In a small robot vacuum, air rises through a flat filter on its way from the dust bin to the fan. The customer knocks it clean and in time replaces it.

- Flow: 1.5 l/s, from a weak fan, so resistance must be low.
- The bin's opening is 109 mm long with flat ends. Its long sides are 81 mm apart in the middle, bowed with arcs of radius 163.5 that run into 48.5; the corners are rounded by 8.5. Its walls close in by about 0.1 mm a side at the filter.
- A narrow ledge runs round the opening below. A rigid grid, to which the filter is bonded, presses it from above and leaves 1.7 mm.
- The fan's tube, 28.5 mm across outside, stands up through the filter with its centre 19.5 mm behind the opening's. Below the filter it is 31.4 mm across, which leaves a shoulder level with the ledge; the grid presses the filter there too.
- Dust must not pass round the edges.

A weak fan calls for as much area as the bin can give, so the filter fills the whole opening. Less the tube's hole, that is about 73 cm², and 1.5 l/s crosses it at only 0.2 m/s before the grid's bars are counted. Pleats would add area, but would need height and be harder to knock clean.

It is nonwoven felt, 2 mm thick, cut with a steel-rule die. In the 1.7 mm left for it, it is squeezed by 0.3 mm, or 15%, and this seals it on the ledge and on the tube's shoulder without a separate gasket.

The outline is 108.4 x 80.4 mm, 0.3 mm inside the opening on each side, so it drops in without curling. The hole is 28.6 mm, close round the tube. As it lies 19.5 mm off centre, the filter can't go in back to front.

The model, in CadQuery:

```python
"""Filter."""

from math import acos, atan2, cos, hypot, sin
import cadquery as cq

THIN = 1.5                  # inner mouldings
LID_Y = -34.5
LID = (148, 94, 170, 55, 38)  # oval lid above the bin, whose outline follows it: length, width, and radii of front, corner and side
FAN = (0, -54)
BIN_L, BIN_INSET, BIN_CORNER = 112, 5, 10   # the lid's oval, cut short for a 16 mm fingertip at each end
FILTER_T = 2
OUTLET, OUTLET_TIP = (0, FAN[1] - LID_Y), 26  # the tube's tip stands through the filter, which therefore goes in one way


def oval(sizes, grow=0):
    """Eight tangent arcs: front and back, four corners, two sides."""
    w, h, front, corner, side = sizes
    a, b = cq.Vector(0, h / 2 - front), cq.Vector(w / 2 - side, 0)
    span, ra, rb = hypot(b.x - a.x, b.y - a.y), front - corner, side - corner
    turn = acos((ra ** 2 + span ** 2 - rb ** 2) / (2 * ra * span))
    angle = atan2(b.y - a.y, b.x - a.x) + (1 if rb < 0 else -1) * turn
    u = cq.Vector(cos(angle), sin(angle))
    c = a + u * ra
    v = (c - b) * (1 / rb)
    p, m, q = (c + way.normalized() * (corner + grow) for way in (u, u + v, v))
    ring = [(q.x, -q.y), (w / 2 + grow, 0), (q.x, q.y), (m.x, m.y), (p.x, p.y), (0, h / 2 + grow), (-p.x, p.y), (-m.x, m.y)]
    ring = [(i * px, i * py) for i in (1, -1) for px, py in ring]
    outline = cq.Workplane("XY").moveTo(*ring[0])
    for k in range(0, 16, 2):
        outline = outline.threePointArc(ring[k + 1], ring[(k + 2) % 16])
    return outline.close()


def bin_plate(thickness, grow=0):
    """The lid's oval, grown, with its ends cut flat."""
    crop = cq.Workplane("XY").rect(BIN_L + 2 * grow, 2 * LID[1]).extrude(thickness)
    return (
        oval(LID, grow - BIN_INSET)
        .extrude(thickness)
        .intersect(crop)
        .edges("|Z and (<X or >X)")
        .fillet(BIN_CORNER + grow)
    )


outlet = cq.Workplane("XY").center(*OUTLET).circle((OUTLET_TIP + 2.6) / 2).extrude(FILTER_T)

result = bin_plate(FILTER_T, -THIN - 0.3).cut(outlet)
```
